- Bottom plate of a slewing turret; it joins spindle hub, turret tube and lift cylinder lug.
- Datum: slew axis, x forward, heights from the hub's shoulder.
- Hub: shoulder 130 mm across under the plate, spigot 115.6 mm across and 30 mm high through it.
- Turret tube, 140 × 4.5 mm, stands on top, on the axis.
- Lug, 25 mm thick, stands on top along the centreline from x = −70 to −272. The cylinder pulls it up with 6.9 kN at x = −238.
- Brake tongue, 12 mm thick: its root lies under the plate from x = 73 to 102. From there it runs on to x = 125 and steps up in front of the plate's edge, to a height of 12. Its caliper begins at x = 103.
- Fixed brake disc: top face at −22.
- Bending from tube to hub: 2.6 kN m.
- 40 a year.

Everything in the turret meets on this plate, so I make it one flat laser-cut piece of 20 mm S235. The hub's 130 mm shoulder lies almost under the tube's wall, so the bending moment passes through the plate with hardly any lever.

A 116 mm hole centres the hub. Its spigot stands 10 mm above the plate, which leaves a corner for a second weld inside the tube.

Round the axis the plate is about 174 mm wide, 17 mm more than the tube on each side for the outer weld. Behind, it narrows to 72 mm and runs to x = −278, just past the lug, where it acts as the lug's lower flange against the cylinder's pull. In front it stops at x = 102: it covers the brake tongue's root and clears the caliper by 1 mm.

The part in CadQuery (millimetres):

```python
"""Deck."""

import cadquery as cq

DECK_T = 20
DECK_HOLE = 116

result = (
    cq.Workplane("XY")
    .polyline([(-278, -36), (-10, -90), (102, -73), (102, 73), (-10, 90), (-278, 36)])
    .close()
    .extrude(DECK_T)
    .edges("|Z and (<Y or >Y)")
    .fillet(200)
    .edges("|Z and <X")
    .fillet(6)
    .edges("|Z and >X")
    .fillet(8)
    .faces(">Z")
    .workplane(origin=(0, 0, DECK_T))
    .hole(DECK_HOLE)
)
```
